Backbone of a robot hand's palm; 1,000 a year. Datum: z up from the wrist, y toward the back of the hand.

- Wrist platform, top at z = 23: M3 screws at (x, y) = (±10.5, 13.2), (±3.5, 16.8); 2 mm dowels at (±5.6, 12.3).
- Four finger drives, from index to little: knuckles at x = 29.4, 9.7, −10.7, −30.2 and z = 120.6, 122.7, 120, 115.7; fanned 3.5°, 1°, −2.5°, −5.5°; flat backs at y = 15.5, 18, 18, 14.5. Each takes two M2.5 countersunk screws from behind, 17 and 34 mm below its knuckle. Below each drive hangs its motor, 12 mm in diameter, which ends 88 mm below the knuckle and has its axis 7 mm in front of the flat back; the backbone must pass between the motors.
- Circuit board, face y = 21.5: M2 at (x, z) = (±10.5, 59.5), (±20.5, 101).
- Heel cover, face y = 20.5: M2 at (±13.5, 33.5).
- Palm cover, face y = 16: M1.6 at (−0.5, 108.5).
- Back shell, face y = 20.5: screw passes at (−0.5, 117.2).
- Motor leads cross to the back between z = 33 and 39.
- Load: 98 N toward the back at z = 147.

The load bends the foot with 98 N × 124 mm = 12 N·m, and four fanned seats must keep their places, so I mill one piece from 7075 aluminium.

A 2.5 mm plate carries the drives and board. Leads need a window above the foot, which leaves two legs there totalling about 7.2 mm. As plain plate they would see some 1,400 MPa. Ribs running forward to y = 10.5 make them 10 mm deep and bring the stress to about 90 MPa. Below the window the ribs join into a solid block that takes the foot screws and dowels.

The index and little seats are raised to meet their drives. Their screw heads are sunk through 6.5 mm bores, so 2.5 mm of metal is clamped at every drive and one screw length serves all eight.

Posts 1 mm high hold the board off the plate. Ribs, seats and windows are cut from the palm side, leaving the posts and the plate's screw holes for the back. The foot's screw and dowel holes are drilled from below, in a third clamping.

No end mill can cut a sharp inside corner, and the palm side would have four: two where the ribs rise from the foot's block, 7.5 mm deep, and two where the rib tops meet the raised seats. Each has a 2.1 mm radius, so a 4 mm end mill cuts them all. At the rib tops, each seat reaches across to the rib's inner edge and carries the radius in its own outline.

The model, in CadQuery:

```python
"""Chassis."""

import cadquery as cq

FINGERS = {"index": ((29.4, 12.5, 120.6), 3.5, 34), "middle": ((9.7, 15, 122.7), 1, 40),
           "ring": ((-10.7, 15, 120), -2.5, 34), "little": ((-30.2, 11.5, 115.7), -5.5, 31)}
KNUCKLES = [cq.Location(cq.Vector(*at), cq.Vector(0, 1, 0), fan) for at, fan, _ in FINGERS.values()]
PIN = 2
RUN = 0.03
PITCH = {1.6: 0.35, 2: 0.4, 2.5: 0.45, 3: 0.5, 4: 0.7, 8: 0.5}
PLATFORM_TOP = 23
FOOT_SCREWS = [(-10.5, 13.2), (-3.5, 16.8), (3.5, 16.8), (10.5, 13.2)]  # in the hand's frame
FOOT_DOWELS = [(-5.6, 12.3), (5.6, 12.3)]
COVER_WALL = 1.5
WALL_PLAN = [(-50, 9.5), (-24, 9.5), (-15, 14.5), (13, 14.5), (24, 12.5), (50, 12.5)]
COVER_SCREW = (-0.5, 108.5)
RIM_SCREW = (-0.5, 117.2)
HEEL_SCREWS = [(-13.5, 33.5), (13.5, 33.5)]
HOUSING_BACK = 3
HOUSING_SCREWS = (-17, -34)
CHASSIS_FRONT = 10.5
CHASSIS_FACE = 18
CHASSIS_BACK = 20.5
BOARD_Y = 21.5
BOARD_SCREWS = [(-10.5, 59.5), (10.5, 59.5), (-20.5, 101), (20.5, 101)]


def outline(points):
    """A closed sketch through (u, v) or (u, v, corner radius)."""
    sketch = cq.Sketch().polygon([p[:2] for p in points + points[:1]])
    for u, v, *radius in points:
        if radius:
            corner = cq.selectors.NearestToPointSelector((u, v, 0))
            sketch = sketch.reset().vertices(corner).fillet(radius[0])
    return sketch.reset()


def prism(low, high, points):
    """Extrudes an outline drawn in (x, z) from y = low to y = high."""
    return cq.Workplane("XZ", origin=(0, high, 0)).placeSketch(outline(points)).extrude(high - low)


def rods(plane, origin, points, d, length):
    """Round bars of one diameter, standing on a plane."""
    return cq.Workplane(plane, origin=origin).pushPoints(points).circle(d / 2).extrude(length)


def drive_screws():
    """(x, y, z) of the heads of the screws that hold the four housings."""
    return [(k * cq.Location(cq.Vector(0, HOUSING_BACK + CHASSIS_BACK - CHASSIS_FACE, z))).toTuple()[0]
            for k in KNUCKLES for z in HOUSING_SCREWS]


INDEX_SEAT, LITTLE_SEAT = (FINGERS[name][0][1] + HOUSING_BACK for name in ("index", "little"))
COVER_SEAT = WALL_PLAN[2][1] + COVER_WALL
CHASSIS_OUTLINE = [(-14, PLATFORM_TOP), (14, PLATFORM_TOP), (17.9, 30, 3), (19.6, 76, 4), (33, 81, 3), (33, 117.5, 3), (17, 120, 3), (-3, 120, 1), (-3, 116, 2.1),
                   (-33, 115.5, 3), (-33, 77, 3), (-19.2, 74, 4), (-16.3, 29, 3)]
CHASSIS_RIBS = [(-25, 20), (25, 20), (19.6, 76), (20.2, 92, 1.8), (16.2, 92), (14.3, 30, 2.1), (-12.9, 30, 2.1), (-16, 92), (-20, 92, 1.8), (-19.2, 74)]
CHASSIS_WINDOW = [(-10.6, 30, 2.1), (10.6, 30, 2.1), (10.6, 35.5, 1), (14.4, 37, 2.1), (14.9, 55, 3), (8, 55), (8, 59.6, 2.1),
                  (-7.5, 59.6, 2.1), (-7.5, 55), (-14.1, 55, 3), (-13.2, 37, 2.1), (-10.6, 35.5, 1)]
# each seat reaches across a rib's top to its inner corner, so that the only inside corner is the seat's own, round for a 4 mm end mill
CHASSIS_SEATS = [(INDEX_SEAT, [(18, 70), (40, 70), (40, 112), (23, 112, 2), (18.9, 94, 2.1), (16.2, 92)]),
                 (LITTLE_SEAT, [(-18, 70), (-16, 92), (-19.4, 94, 2.1), (-24, 107, 2), (-40, 107), (-40, 70)])]

chassis = prism(CHASSIS_FACE, CHASSIS_BACK, CHASSIS_OUTLINE)
chassis = chassis.union(prism(CHASSIS_FRONT, CHASSIS_FACE, CHASSIS_RIBS))
for y, seat in CHASSIS_SEATS:
    chassis = chassis.union(prism(y, CHASSIS_FACE, seat))
chassis = (
    chassis.intersect(prism(0, 30, CHASSIS_OUTLINE))
    .cut(prism(0, 30, CHASSIS_WINDOW))
    .cut(prism(0, 30, [(-11, 65, 4), (11, 65, 4), (11, 79, 4), (-11, 79, 4)]))
    .union(rods("XZ", (0, BOARD_Y, 0), BOARD_SCREWS, 4.6, BOARD_Y - CHASSIS_BACK))
    .union(rods("XZ", (0, CHASSIS_FACE, 0), [COVER_SCREW], 4.6, CHASSIS_FACE - COVER_SEAT))
)

for x, y, z in drive_screws():
    chassis = chassis.copyWorkplane(cq.Workplane("ZX", origin=(x, y, z))).cskHole(2.9, 5.9, 90, depth=4)
    if y < CHASSIS_BACK - 0.1:
        chassis = chassis.cut(rods("ZX", (x, y, z), [(0, 0)], 6.5, 6))

chassis = (
    chassis.cut(rods("XZ", (0, 30, 0), BOARD_SCREWS, 2, 30))
    .cut(rods("XZ", (0, CHASSIS_BACK, 0), HEEL_SCREWS, 2, 4))
    .cut(rods("XZ", (0, CHASSIS_BACK, 0), HEEL_SCREWS, 2 - PITCH[2], 4 + 2 * PITCH[2]))
    .cut(rods("XY", (0, 0, PLATFORM_TOP), FOOT_SCREWS, 3, 8))
    .cut(rods("XY", (0, 0, PLATFORM_TOP), FOOT_DOWELS, PIN + RUN, 8))
    .cut(rods("XZ", (0, 30, 0), [COVER_SCREW], 1.6, 30))
    .cut(rods("XZ", (0, 30, 0), [RIM_SCREW], 2.1, 30))
)

result = chassis
```
